In a drone's nose a camera ball of 96 mm, flattened to 80 mm across its sides, tilts about a level axis, and a carrier must hold it to the bulkhead behind. From the ball's centre (x along the axis, y aft), the bulkhead lies at y = 48 with screw bosses at x = ±54, z = ±22, cable grommets 14 mm across at x = ±57 and, behind the ball, a recess 42 mm across and 2 mm deep. A micro servo drives one side, with a 22.8 x 12.2 mm case, its ears' inner faces at x = 45.5 and ear screws 8.6 mm ahead of the axis and 19.2 mm behind; on the other side a bearing cup of 19 mm diameter reaches from x = -41 to -47.5, the servo can stall at 0.18 N m, the ball weighs about 0.15 kg, and 20 carriers are built a year.

The loads are small, so position matters most: servo and bearing must share one axis. I put both seats in one piece, a 3 mm back plate with two arms, sintered in PA12.

The plate measures 126 x 56 mm and takes the four screws. The ball reaches back to the bulkhead's face, so the plate has a 42 mm hole. Where the ball enters it, the ball is about 33 mm across, which leaves some 4 mm all round in the plane of the plate's face; at the nearest, aslant from the hole's edge to the ball, it is 1.7 mm. Two 16 mm cut-outs, open at the plate's ends, clear the grommets.

The servo's arm is 4.7 mm thick, enough thread for small tapping screws, and stays 0.8 mm off the ball's flat side. The other arm is 6.2 mm thick, with a 19.4 mm bore. The cup is bonded in that 0.2 mm gap once the ball turns freely, so the print's scatter doesn't reach the bearing. Both arms widen from 25 mm at the axis to 48 mm at the plate.

The model, in build123d:

```python
"""Camera cradle."""

from build123d import *

GAP = 0.3
FIT = 0.2
BULKHEAD = -140
BALL_AT = (0, -188, -9)
CRADLE_W, CRADLE_H, CRADLE_T, CRADLE_HOLE, CRADLE_LEAD = 126, 56, 3, 21, 57
GROMMET_D = 14
CRADLE_SCREWS = [(a * 54, b * 22) for a in (-1, 1) for b in (-1, 1)]
BEARING_X, BEARING = -41, (8, 16, 5)  # 688
CUP_D = 19
CUP_LIP = (14, 1.5)
SERVO_X, SERVO_EARS, SERVO_CASE, SERVO_EAR_T = 48, (-19.2, 8.6), (22.8, 12.2), 2.5  # 13 g micro servo


def rod(d, at, way, start, end):
    """A cylinder along way, between two distances from at."""
    return Solid.make_cylinder(d / 2, end - start, Plane(at, z_dir=way).offset(start))


SERVO_SEAT = Plane((SERVO_X, 0, 0), x_dir=(0, -1, 0), z_dir=(-1, 0, 0)).location
CRADLE_BACK = BULKHEAD - BALL_AT[1]
CUP_L = BEARING[2] + CUP_LIP[1]

with BuildPart() as cradle:
    with BuildSketch(Plane.XZ.offset(-CRADLE_BACK)):
        RectangleRounded(CRADLE_W, CRADLE_H, 6)
        Circle(CRADLE_HOLE, mode=Mode.SUBTRACT)
        with Locations((-CRADLE_LEAD, 0), (CRADLE_LEAD, 0)):
            Circle(GROMMET_D / 2 + 1, mode=Mode.SUBTRACT)
        with Locations(*CRADLE_SCREWS):
            Circle(1.7, mode=Mode.SUBTRACT)
    extrude(amount=CRADLE_T)
    for x, thick, nose in ((SERVO_X - SERVO_EAR_T - 4.7, 4.7, 12.5), (BEARING_X - CUP_L, CUP_L - GAP, 12.5)):
        with BuildSketch(Plane.YZ.offset(x)):
            Circle(nose)
            Polygon((0, -nose), (CRADLE_BACK - 1, 4 - CRADLE_H / 2), (CRADLE_BACK - 1, CRADLE_H / 2 - 4), (0, nose), align=None)
        extrude(amount=thick)
    add(rod(CUP_D + 2 * FIT, (BEARING_X, 0, 0), (-1, 0, 0), 0, CUP_L), mode=Mode.SUBTRACT)
    with BuildSketch(Plane(SERVO_SEAT)):
        with Locations((sum(SERVO_EARS) / 2, 0)):
            Rectangle(SERVO_CASE[0] + 0.5, SERVO_CASE[1] + 0.5)
        with Locations(*[(x, 0) for x in SERVO_EARS]):
            Circle(0.8)
    extrude(amount=8, mode=Mode.SUBTRACT)

result = cradle.part
```
